We need 500 a year of the piece that turns a piston's 7.5 mm stroke into 6.3 mm of radial travel at three gripper jaws, 120° apart, pulling as well as pushing. With heights from the mounting face and the piston at its rear stop, the piston seats a 15 mm rod at 7.8 mm with an M5 screw and a 2 mm pin at 5.4 mm radius, midway between two jaws, and a 15 mm bore guides the rod from 17 to 25.2 mm. Each jaw, from 26.5 to 41.5 mm high, has a T-slot leaning inward by 40° from the axis, its outer face 22.5 mm from the axis at the jaw's underside, 8.5 mm wide and 3.1 mm deep behind 4 mm lips 4.6 mm apart; a cover at 47.5 mm limits the height, the piston's closing pull reaches 1,190 N, one blocked jaw may take it all, and the greased chamber reaches 130 °C.

Sliding contact under load asks for a hard skin on a tough core: 16MnCr5, turned from bar, milled to a three-armed star, case-hardened and ground.

Each arm ends in a T: a flange 8 mm wide and 3 mm thick on a 3.4 mm web. The head spans 26 to 38 mm, so it stays 2 mm under the cover at full stroke. There 8 mm of its height still lie in the jaw, with about 35 mm² of contact. A blocked jaw loads that with 1,190 / sin 40° = 1,850 N, or 52 MPa; shared by three jaws it is 17 MPa.

The hooks' tips are trimmed to a 43 mm circle and chamfered by 0.4 mm, so they find their slots when the piece is pushed in. The rod is ground to 14.94 mm, with a relief under the head, and its end is tapped for the piston's screw.

The part in FreeCAD (millimetres):

```python
"""Wedge hook."""

import math
import FreeCAD as App
import Part
from FreeCAD import Vector

ARMS = (0, 120, 240)
SIDES = (60, 180, 300)  # between the arms
PITCH = {2.5: 0.45, 3: 0.5, 4: 0.7, 5: 0.8, 6: 1.0}  # ISO 261, coarse
DRILL_POINT = 140
UNDER_TAP = 2  # pitches of drilled hole under a thread
MOUTH = 0.2  # chamfer of a tapped or reamed hole
SPRING_PIN_D = 2
SPRING_PIN_L = 10
WEDGE_ANGLE = 40  # from the axis
SLOPE = math.tan(math.radians(WEDGE_ANGLE))
ROD_BORE_D = 15
RUNNING_PLAY = 0.06  # on the diameter, before the bore is anodised
ROD_D = ROD_BORE_D - RUNNING_PLAY
ROD_END_Z = 7.8
ROD_LEAD = 0.6
ROD_RELIEF_D, ROD_RELIEF_W = 13.8, 1.1
PISTON_SCREW = (5, 12)
ROD_THREAD_DEPTH = 9
ROD_PIN_R, ROD_PIN_OUT = 5.4, 1.4  # keeps the piston from turning on the rod
TOOTH_Z = 26.5
HOOK_R = 22.5  # where the hook's outer face leaves the underside of the jaw
HOOK_W, HOOK_T = 8, 3  # flange of the T
WEB_W = 3.4
LIP_T = 4  # the jaw's lips under the flange
HOOK_PLAY = 0.04  # on each working face
HOOK_ROOM = 0.25  # on the idle faces
HOOK_CHAMFER = 0.4
WEDGE_D = 43  # trims each hook's tip to half the width of its slot's mouth, as a lead-in
WEDGE_Z, WEDGE_TOP_Z = 26, 38
WEDGE_CORNER = 3.2
TAN30 = math.tan(math.radians(30))


def turned(x, y, angle):
    a = math.radians(angle)
    return x * math.cos(a) - y * math.sin(a), x * math.sin(a) + y * math.cos(a)


def polar(r, angle):
    return turned(r, 0, angle)


def from_rear(x, y, z):
    return App.Placement(Vector(x, y, z), App.Rotation(Vector(1, 0, 0), 180))


def hook_plane(angle=0):
    """The hook's outer face with the jaws closed; its y runs up the slope."""
    normal = Vector(*polar(1, angle), SLOPE)
    x_dir = Vector(*polar(1, angle + 90), 0)
    return App.Placement(Vector(*polar(HOOK_R, angle), TOOTH_Z), App.Rotation(x_dir, normal.cross(x_dir), normal, "ZXY"))


ROD_PIN = polar(ROD_PIN_R, SIDES[1])


def revolved(*profile):
    """A solid of revolution about z, from (radius, z) points."""
    points = [Vector(r, 0, z) for r, z in profile]
    face = Part.Face(Part.makePolygon(points + points[:1]))
    return face.revolve(Vector(0, 0, 0), Vector(0, 0, 1), 360)


def point_length(d):
    return d / 2 / math.tan(math.radians(DRILL_POINT / 2))


def tap_drill(d):
    return d - PITCH[d]


def tap_drill_depth(d, depth):
    return depth + UNDER_TAP * PITCH[d]


def drilled(d, depth):
    """The room of a blind hole that runs down from z = 0."""
    return revolved((0, 0), (d / 2, 0), (d / 2, -depth), (0, -depth - point_length(d)))


def tapped(d, depth):
    """The room of a blind metric thread, with the core hole under it."""
    core, deep = tap_drill(d), tap_drill_depth(d, depth)
    return revolved((0, 0), (d / 2 + MOUTH, 0), (d / 2, -MOUTH), (d / 2, -depth), (core / 2, -depth), (core / 2, -deep), (0, -deep - point_length(core)))


def cut(body, room, place):
    return body.cut(room.transformed(place.toMatrix()))


def wedge_outline():
    """Three arms with round tips and rounded corners between them."""
    half = HOOK_W / 2
    tip = math.sqrt((WEDGE_D / 2) ** 2 - half ** 2)
    root = (half + WEDGE_CORNER) * TAN30
    corner_r = (half + WEDGE_CORNER) / math.cos(math.radians(30)) - WEDGE_CORNER

    def point(x, y, angle):
        return Vector(*turned(x, y, angle), WEDGE_Z)

    edges = []
    for a in ARMS:
        edges += [
            Part.LineSegment(point(root, -half, a), point(tip, -half, a)).toShape(),
            Part.Arc(point(tip, -half, a), point(WEDGE_D / 2, 0, a), point(tip, half, a)).toShape(),
            Part.LineSegment(point(tip, half, a), point(root, half, a)).toShape(),
            Part.Arc(point(root, half, a), point(corner_r, 0, a + 60), point(root, -half, a + 120)).toShape(),
        ]
    return Part.Wire(edges)


rod, relief_z = ROD_D / 2, WEDGE_Z - ROD_RELIEF_W
wedge = Part.Face(wedge_outline()).extrude(Vector(0, 0, WEDGE_TOP_Z - WEDGE_Z))
lip_room = HOOK_PLAY + LIP_T + HOOK_ROOM
for angle in ARMS:
    plane = hook_plane(angle)
    wedge = cut(wedge, Part.makeBox(2 * HOOK_W, 2 * WEDGE_D, WEDGE_D, Vector(-HOOK_W, -WEDGE_D, 0)), plane)
    for side in (-1, 1):
        corner = Vector(side * (WEB_W + HOOK_W) / 2 - HOOK_W / 2, -WEDGE_D, -HOOK_T - lip_room)
        wedge = cut(wedge, Part.makeBox(HOOK_W, 2 * WEDGE_D, lip_room, corner), plane)

# Lead-ins under the tip and the sides of each flange
flange_r = HOOK_R - HOOK_T / math.cos(math.radians(WEDGE_ANGLE)) + (TOOTH_Z - WEDGE_Z) * SLOPE
wedge = wedge.makeChamfer(HOOK_CHAMFER, [
    e for e in wedge.Edges
    if abs(e.CenterOfMass.z - WEDGE_Z) < 0.01 and math.hypot(e.CenterOfMass.x, e.CenterOfMass.y) > flange_r + HOOK_CHAMFER
])
wedge = wedge.fuse(revolved((0, ROD_END_Z), (rod - ROD_LEAD * TAN30, ROD_END_Z), (rod, ROD_END_Z + ROD_LEAD), (rod, relief_z),
                            (ROD_RELIEF_D / 2, relief_z), (ROD_RELIEF_D / 2, WEDGE_Z), (0, WEDGE_Z))).removeSplitter()
wedge = cut(wedge, tapped(PISTON_SCREW[0], ROD_THREAD_DEPTH), from_rear(0, 0, ROD_END_Z))
wedge = cut(wedge, drilled(SPRING_PIN_D, SPRING_PIN_L - ROD_PIN_OUT), from_rear(*ROD_PIN, ROD_END_Z))

result = wedge
Part.show(result)
```
